- The pivot at the foot of a screw jack that moves a robot's arm.
- The jack's foot is 58 mm wide, with a 16.02 mm hole right through.
- It stands between two lugs, each 8 mm thick with a 16 mm hole. Their outer faces are 75 mm apart, and the foot has 0.5 mm of play at each side.
- Jack force: 15 kN rated, 18 kN peak, pushing or pulling, while the foot swings slowly.
- It must slide in and out by hand from one side, with the jack in place. Both ends can be reached.
- Outdoors; it is wetted and not repainted.
- 120 a year.

Bending decides this pin, not shear. The lugs' centres are 67 mm apart and the foot spreads the load over 58 mm. At 18 kN the moment is 9 kN × 19 mm = 171 N m, which gives about 430 MPa in a 15.96 mm pin. Shear is only 45 MPa.

Soft stainless would bend, so I turn the pin from 420 bar that is bought quenched and tempered. It resists rust without a coating that the joint would rub off.

The 15.96 mm shank slides into the lugs by hand. A 21 mm head, 2.5 mm thick, stops it at one side. At the other, a groove 12 mm in diameter takes a DIN 6799 clip. The groove starts 75.6 mm from the head, so the clip clears the lugs by 0.6 mm. It lies outside both lugs, where the bending moment is nil. A small chamfer leads the end in.

CAD program (CadQuery, mm):

```python
"""Foot pin."""

import cadquery as cq

JACK_PIN_D = 16
CHEEK_T = 8
JACK_FOOT_W = 58
FOOT_LUG_Y = (JACK_FOOT_W + 1 + CHEEK_T) / 2


def turned(profile):
    """Revolves (radius, z) corners about z."""
    return cq.Workplane("XZ").polyline(profile).close().revolve(360, (0, 0), (0, 1))


FOOT_GRIP = 2 * FOOT_LUG_Y + CHEEK_T + 0.6
diameter = JACK_PIN_D
grip = FOOT_GRIP
head = 21
groove = 12
clip = 1.5

r, end = diameter / 2 - 0.02, grip + clip + 0.25 * diameter + 0.5

result = turned([(0, -2.5), (head / 2 - 0.5, -2.5), (head / 2, -2), (head / 2, 0), (r, 0), (r, grip), (groove / 2, grip), (groove / 2, grip + clip), (r, grip + clip),
                 (r, end - 0.6), (r - 0.6, end), (0, end)])
```
